Inside a robot's forearm, this hollow shaft takes the roll drive from a gear wheel at the rear to a reducer's input gear at the front, while a Ø29.9 mm tube turns at another speed inside it. From its rear end, the wheel's Ø42 bore covers 0 to 18 mm and the input gear's 398 to 416, each with a 4 × 4 × 14 mm key. Two 45 × 68 × 12 bearings start at 18 and 372 mm; the front one locates the shaft, the rear one floats. Lip seals for Ø52 run at 37 to 45 and 362 to 370 mm, and the shaft enters both with its rear end first. Peak torque is 33 N·m at up to 2,600 rpm. Yearly need: 300.

Torque hardly matters here. Even if the keyseat's floor ran all round the Ø42 end, 33 N·m would give under 8 MPa. The tube inside and the parts outside set the sizes.

The bore is 32 mm, which leaves 1 mm round the inner tube. Outside, the diameters fall from 52 mm in the middle to 45 at the bearings and 42 at the gears, so each part passes freely over the seats before its own. The shoulders at 30 and 372 mm stop the bearings. A groove at 384 mm takes a circlip that locks the front one, and with it the shaft.

At the rear shoulder a taper, 6 mm long and 1.9 mm deep, opens the seals' lips without cutting them. It leaves the rear bearing a shoulder of Ø48.2, the least that a bearing of this size needs. A taper 2.2 mm deep would leave only Ø47.6, and this one still slips under the lips.

I turn it from 42CrMo4, which can be hardened along the Ø52 journal where the seals would wear a groove. Seats and journal are then ground.

The model, in build123d:

```python
"""Outer shaft. Its z counts forward from the robot's elbow axis, so the shaft's rear end lies at z = 262."""

import math
from collections import namedtuple
from build123d import *

WAYS = {"+X": (1, 0, 0), "-X": (-1, 0, 0), "+Y": (0, 1, 0), "-Y": (0, -1, 0), "+Z": (0, 0, 1), "-Z": (0, 0, -1)}
STOCK = 3
EDGE, LEAD_IN = 0.5, 0.8  # chamfers of turned and milled edges, and of milled seats
SEAL_LEAD = (1.9, 6)  # depth and length of the taper that opens a lip seal, DIN 3760; it leaves the rear bearing a shoulder of 48.2
SEAT_FIT = 0.01
PRESS_FIT = 0.03
GROOVE_PLAY = 0.1
LEAST_BORE = 12  # smaller holes stay as drilled
Round = namedtuple("Round", "start outside inside teeth keys leads key splines", defaults=((), (), (), (), None, ()))
Circlip = namedtuple("Circlip", "groove outside width")


def polar(r, angle, about=(0, 0)):
    return (about[0] + r * math.cos(math.radians(angle)), about[1] + r * math.sin(math.radians(angle)))


def grid(du, dv, about=(0, 0)):
    return tuple(dict.fromkeys((about[0] + i * du / 2, about[1] + j * dv / 2) for i in (-1, 1) for j in (-1, 1)))


def spot(way, level, at=(0, 0)):
    """The place at "level" on an axis and "at" across it, with its z toward "way"."""
    k = "XYZ".index(way[1])
    return Plane((*at[:k], level, *at[k:]), x_dir=(0, 0, 1) if way[1] == "X" else (1, 0, 0), z_dir=WAYS[way]).location


def mouths(cut):
    return [cut.frame * spot(cut.way, cut.level, at) for at in cut.at]


SMALL_KEY, KEY_LENGTH = (4, 4, 2.5, 1.8), 14
ROLL_SEAL = (52, 62, 8)
OUTER_CLIP = Circlip(42.5, 51, 1.75)
OUTER_SHAFT = Round(262, ((42 + PRESS_FIT, 280), (45 + SEAT_FIT, 292), (ROLL_SEAL[0], 634), (45 + SEAT_FIT, 660), (42 + PRESS_FIT, 678)),
                    ((32, 678),), keys=(271, 669), leads=(292,))
OUTER_CLIP_X = 646


def outline(points, radius=0):
    """A polygon with rounded corners."""
    with BuildSketch(mode=Mode.PRIVATE) as sketch:
        with BuildLine():
            Polyline(*points, close=True)
        make_face()
        if radius:
            fillet(sketch.vertices(), radius)
    return sketch.sketch


def disc(d, at=(0, 0)):
    with BuildSketch(mode=Mode.PRIVATE) as sketch, Locations(at):
        Circle(d / 2)
    return sketch.sketch


def oblong(width, height, radius=0, at=(0, 0)):
    a, b, c, d = grid(width, height, at)
    return outline((a, c, d, b), radius)


def across(axis, level):
    """The sketch plane square to an axis; its two coordinates are the other two, in the order x, y, z."""
    return {"X": Plane.YZ.offset(level), "Y": Plane.XZ.offset(-level), "Z": Plane.XY.offset(level)}[axis]


def prism(sketch, axis, start, end, draft=0, mode=Mode.ADD):
    """Extrudes a sketch along an axis, from one level to another."""
    way = WAYS[("+" if end > start else "-") + axis]
    face = (across(axis, start) * sketch).face()
    face = face if face.normal_at().dot(Vector(way)) > 0 else -face
    return extrude(face, abs(end - start), dir=way, taper=draft, mode=mode)


def spun(profile, place=Location(), radius=0, mode=Mode.ADD):
    """Revolves (radius, z) points, closed to the axis, about the z of "place"; "radius" rounds the corners between the ends."""
    points = list(dict.fromkeys([(0, profile[0][1]), *profile, (0, profile[-1][1])]))
    with BuildSketch(mode=Mode.PRIVATE) as sketch:
        add(outline(points))
        if radius:
            fillet([v for v in sketch.vertices() if any(math.dist((v.X, v.Y), p) < 1e-6 for p in profile[1:-1])], radius)
    return revolve(place * (Plane.XZ * sketch.sketch), Axis.Z.located(place), mode=mode)


def hoop(points, mode=Mode.ADD):
    """Revolves a closed (radius, z) outline about z."""
    return revolve(Plane.XZ * outline(points), Axis.Z, mode=mode)


def band(inner_d, outer_d, start, end, mode=Mode.ADD):
    return hoop(((inner_d / 2, start), (outer_d / 2, start), (outer_d / 2, end), (inner_d / 2, end)), mode)


def pilot_d(cut):
    """The drill that goes ahead of a tap or a reamer."""
    return {"tap": round(cut.d - cut.pitch + 0.001, 1), "ream": cut.d - 0.2}.get(cut.kind, cut.d)


def cut_profile(cut):
    """Half the section of a hole or bore, from its mouth down to the point of the drill."""
    r, small = cut.d / 2, pilot_d(cut) / 2
    point = small / math.tan(math.radians(cut.angle / 2))
    if cut.kind == "seat":
        return ((r + LEAD_IN, 0), (r, -LEAD_IN), (r, -cut.depth))
    if cut.kind == "rim":
        return ((r + LEAD_IN + 1, 1), (r - 1, -LEAD_IN - 1))
    if cut.kind == "pocket":
        return ((r, STOCK), (r, -cut.depth))
    mouth = ((cut.sunk / 2 + 2, 2), (r, r - cut.sunk / 2)) if cut.sunk else ((r, 0),)
    if cut.kind == "drill":
        return (*mouth, (r, -cut.depth), (0, -cut.depth - point))
    return (*mouth, (r, -cut.depth), (small, -cut.depth), (small, -cut.drilled), (0, -cut.drilled - point))


def machine(cuts):
    """Takes a piece's machined faces, bores and holes out of it, in the order of its list."""
    cutters = []
    for cut in cuts.values():
        with BuildPart(mode=Mode.PRIVATE) as cutter:
            if cut.kind != "face":
                spun(cut_profile(cut))
            elif isinstance(cut.d, tuple):
                prism(oblong(*(cut.d[::-1] if cut.way[1] == "X" else cut.d)), "Z", 0, cut.depth + 1)
            else:
                prism(disc(cut.d + 2), "Z", 0, cut.depth + 1)
        cutters += [mouth * cutter.solid() for mouth in mouths(cut)]
    if cutters:
        add(cutters, mode=Mode.SUBTRACT)


def is_neck(steps, k, sign):
    """Whether a step is cut deeper than one on each side of it."""
    return 0 < k < len(steps) - 1 and all(sign * round(steps[k][0]) < max(sign * round(d) for d, _ in side) for side in (steps[:k], steps[k + 1:]))


def stepped(start, steps, end, sign, leads=()):
    """(radius, z) along a turned outside (sign 1) or bore (-1), with a chamfer on each open edge."""
    points, z = [], start
    for k, (d, to) in enumerate(steps):
        def open_edge(j, at):
            if sign < 0 and round(d) < LEAST_BORE:
                return False
            if not 0 <= j < len(steps):
                return at in (start, end)
            return sign * (round(d) - round(steps[j][0])) > 2 * EDGE and not is_neck(steps, j, sign)
        r = d / 2
        (fall, ahead), (drop, behind) = (SEAL_LEAD if at in leads else (EDGE, EDGE) for at in (z, to))
        points += [(r - sign * fall, z), (r, z + ahead)] if open_edge(k - 1, z) else [(r, z)]
        points += [(r, to - behind), (r - sign * drop, to)] if open_edge(k + 1, to) else [(r, to)]
        z = to
    return points


def turned(piece):
    """Revolves a stepped round piece, and cuts its teeth, splines and keyseats."""
    end = piece.outside[-1][1]
    spun(stepped(piece.start, piece.outside, end, 1, piece.leads))
    bore = stepped(piece.start, piece.inside, end, -1)
    solid = [k for k, (r, _) in enumerate(bore) if r == 0]
    for part in (bore[:solid[0]], bore[solid[-1] + 1:]) if solid else (bore,):
        if part:
            spun(part, mode=Mode.SUBTRACT)
    for teeth in piece.teeth + piece.splines:
        gap = prism(tooth_gap(teeth), "Z", teeth.start, teeth.end, mode=Mode.PRIVATE)
        with PolarLocations(0, teeth.count):
            add(gap, mode=Mode.SUBTRACT)
    for z in piece.keys:
        with BuildSketch(Plane(key_place(piece, z)), mode=Mode.PRIVATE) as slot:
            SlotOverall(KEY_LENGTH, SMALL_KEY[0])
        extrude(slot.sketch, SMALL_KEY[1], mode=Mode.SUBTRACT)


def key_place(piece, z):
    """The floor of the keyseat at z."""
    return spot("+X", round(next(d for d, to in piece.outside if to > z)) / 2 - SMALL_KEY[2], (0, z))


def backlash(teeth):
    return 0.02 * teeth.module


def half_tooth(module, count, r, play):
    """Half the angle in degrees that a 20 degree involute tooth takes up at radius r."""
    pitch_r = module * count / 2
    involute = lambda radius: (lambda a: math.tan(a) - a)(math.acos(min(1, pitch_r * math.cos(math.radians(20)) / radius)))
    return math.degrees((math.pi * module / 2 - play) / (2 * pitch_r) + involute(pitch_r) - involute(r))


def tooth_gap(teeth):
    """The gap beside the tooth that stands on +x."""
    m, count = teeth.module, teeth.count
    root, tip = m * (count / 2 - 1.25), m * (count / 2 + 1.05)
    foot = max(root, m * count / 2 * math.cos(math.radians(20)))
    flank = [(r, half_tooth(m, count, r, backlash(teeth))) for r in (foot, (foot + tip) / 2, tip)]
    with BuildSketch(mode=Mode.PRIVATE) as gap:
        with BuildLine():
            sides = [polar(r, a) for r, a in flank], [polar(r, 360 / count - a) for r, a in flank]
            floor = polar(root, flank[0][1]), polar(root, 180 / count), polar(root, 360 / count - flank[0][1])
            for side, corner in zip(sides, floor[::2]):
                ThreePointArc(*side)
                if foot > root:
                    Line(side[0], corner)
            ThreePointArc(*floor)
            ThreePointArc(sides[0][2], polar(tip, 180 / count), sides[1][2])
        make_face()
    return gap.sketch


def grooved(piece, circlip, *levels, cuts=None):
    with BuildPart() as part:
        turned(piece)
        for z in levels:
            band(circlip.groove, circlip.outside, z, z + circlip.width + GROOVE_PLAY, Mode.SUBTRACT)
        machine(cuts or {})
    return part.part


result = grooved(OUTER_SHAFT, OUTER_CLIP, OUTER_CLIP_X)
```
